A prosthetic middle finger ends in an aluminium stub, 7.4 mm wide and 6 mm deep, that reaches 12 mm beyond the end joint's axis and has a tapped M2 hole in its end. Near the joint the metal is deeper: on the palm side it lies 4.4 mm from the axis until 5.8 mm along, and slopes up to the stub by 7.2 mm. At the back a lug, 5 mm behind the axis, rises 7.6 mm above it. The middle segment's two cheeks, 10.6 mm wide over both and rounded to 4.5 mm about the axis, must turn freely. Design the fingertip's core that goes over it. With a silicone pad of 0.8 mm on the palm side, the finished tip should end about 26.5 mm from the axis and be no wider than 18 mm. The pad must not peel. Someone may lean on the tip sideways with 98 N, and the finger may fall 1 m onto stone. Rain and soapy water get everywhere. 150 are made a year.

The side load acts on a long tip over a short stub, so a screw alone would let the tip rock. The core has a socket 0.2 mm larger than the stub all round, which is filled with epoxy, so that its walls carry the load. About 7 mm of stub is gripped, its middle 18 mm from the fingertip. By the sum for a bar in a socket, 6 × 98 × 18 / (6 × 7²) + 98 / (6 × 7) gives a peak of about 38 MPa, under the 48 MPa of PA12 but not by much. It is to be tested.

A 2 mm floor lies against the stub's end, and an M2 screw clamps it. The screw goes in through a 4.2 mm hole from the fingertip. The core is 14.8 mm wide and ends 25.7 mm from the joint's axis, which leaves 0.8 mm for the pad.

Fourteen undercut pockets hold the silicone. They and the rounded shape are printed in nylon powder without any tool.

The part in FreeCAD (millimetres):

```python
"""Middle finger tip cover. Its origin is on the end joint's axis, x to the fingertip, y to the back of the finger, z across."""

import math
import FreeCAD as App
import Part
from FreeCAD import Vector

END_R = 4.5
TIP_HALF, STUB_END, STUB_DEEP = 3.7, 12, 6
COVER_RIM = 0.3
TIP_BOND, TIP_FLOOR, TIP_SCREW_D = 0.2, 2, 2  # epoxy fills the gap round the stub, so that the socket's walls carry the fingertip
TIP_NOTCH_X, TIP_NOTCH_D = -4, 9  # an arch in the fingertip's back edge
KEY_MOUTH, KEY_FLOOR, KEY_DEEP = 1.4, 2.2, 1  # undercut pockets that lock the grips to their covers
THIRD, PAD, BLUNT = 26.5, 8.2, 2.2  # the end segment's length, and its pad's half width and bluntness


def polar(radius, angle):
    angle = math.radians(angle)
    return Vector(radius * math.cos(angle), radius * math.sin(angle), 0)


def oval(a, b, power, count=24):
    """Points round a full oval of half axes a and b, from the top; power 2 is an ellipse."""
    ways = [polar(1, 90 + 360 * k / count) for k in range(count)]
    return [(a * w.x * r, b * w.y * r) for w in ways for r in [(abs(w.x) ** power + abs(w.y) ** power) ** (-1 / power)]]


def ring(points):
    curve = Part.BSplineCurve()
    curve.interpolate(Points=points, PeriodicFlag=True, Parameters=[float(k) for k in range(len(points) + 1)])
    return Part.Wire([curve.toShape()])


def limb(rows, power):
    """A smooth body along x through rows (x, half width, y of the palm side, y of the widest line, y of the back)."""
    rings = [ring([Vector(x, mid + v * (top - mid if v > 0 else mid - low), u) for u, v in oval(half, 1, power)]) for x, half, low, mid, top in rows]
    return Part.makeLoft(rings, True, False, False, 8)


def band(start, end, start_arch):
    """What lies between an arched end and a straight one, seen from the palm."""
    a, b = Vector(start - start_arch, -20, -10), Vector(start - start_arch, -20, 10)
    near = Part.Arc(a, Vector(start, -20, 0), b).toShape()
    rest = Part.makePolygon([b, Vector(end, -20, 10), Vector(end, -20, -10), a])
    return Part.Face(Part.Wire([near] + rest.Edges)).extrude(Vector(0, 40, 0))


def fingertip(less):
    """A fingertip, less than its grip all round."""
    half, full, length = PAD - less, 0.5 * THIRD, THIRD - less
    mid, belly = -1.8, 6.3 - less

    def back(x):
        return 10.3 - less - 4 * x / THIRD

    rows = []
    for k in range(4):
        x = -2 + (full + 2) * k / 4
        rows.append((x, half - 0.017 * (full - x) ** 2, mid - belly + 0.014 * (full - x) ** 2, mid, mid + back(x)))
    for angle in (0, 15, 30, 45, 60, 74, 85):
        way = polar(1, angle)
        way = way * (way.x**BLUNT + way.y**BLUNT) ** (-1 / BLUNT)
        x = full + (length - full) * way.y
        rows.append((x, half * way.x, mid - belly * way.x, mid, mid + back(x) * way.x))
    return limb(rows, 2.4)


def tip_skin():
    """The solid core of the fingertip; its back runs on over the joint as a hood."""
    hood = Part.makeBox(13.2, 15, 14, Vector(-1.2, END_R + 0.5, -7))
    return fingertip(0.8).common(band(5.2 - COVER_RIM, 40, 0.4).fuse(hood).removeSplitter())


def grip_keys(core):
    """Rows of pockets that widen inward, along a grip's ends and seams. A row is its x, and its angles from the palm to each side."""
    rows = [(7.6, (22, 55, 88)), (0.6 * THIRD, (22, 80)), (THIRD - 4, (30, 66))]
    skin = [f for f in core.Faces if isinstance(f.Surface, Part.BSplineSurface)][0]
    keys = []
    for x, angles in rows:
        for angle in angles:
            for side in (1, -1):
                turn = math.radians(side * angle)
                way = Vector(0, -math.cos(turn), -math.sin(turn))
                start = Vector(x, -1, 0)
                inside = core.common(Part.makeLine(start, start + way * 20))
                point = max((v.Point for v in inside.Vertexes), key=lambda p: p.dot(way))
                normal = skin.normalAt(*skin.Surface.parameter(point))
                keys.append(Part.makeCone(KEY_FLOOR / 2, KEY_MOUTH / 2, KEY_DEEP + 0.1, point - normal * KEY_DEEP, normal))
    return keys


def make_tip_cover():
    stub, low = STUB_DEEP / 2 + TIP_BOND, -END_R + 0.1 - TIP_BOND
    core = tip_skin()

    half = TIP_HALF + TIP_BOND
    points = [(-5, low), (6, low), (7.5, -stub), (STUB_END, -stub), (STUB_END, stub), (4.6, stub), (-5, 8.2), (-5, low)]
    room = Part.Face(Part.makePolygon([Vector(x, y, -half) for x, y in points])).extrude(Vector(0, 0, 2 * half))

    along = Vector(1, 0, 0)
    shank = Part.makeCylinder((TIP_SCREW_D + 0.3) / 2, TIP_FLOOR + 1, Vector(STUB_END - 1, 0, 0), along)
    head = Part.makeCylinder(4.2 / 2, 20, Vector(STUB_END + TIP_FLOOR, 0, 0), along)
    notch = Part.makeCylinder(TIP_NOTCH_D / 2, 20, Vector(TIP_NOTCH_X, 0, 0), Vector(0, 1, 0))

    cover = core
    for tool in [room, shank, head, notch] + grip_keys(core):
        cover = cover.cut(tool)
    return cover


result = make_tip_cover()
Part.show(result)
```
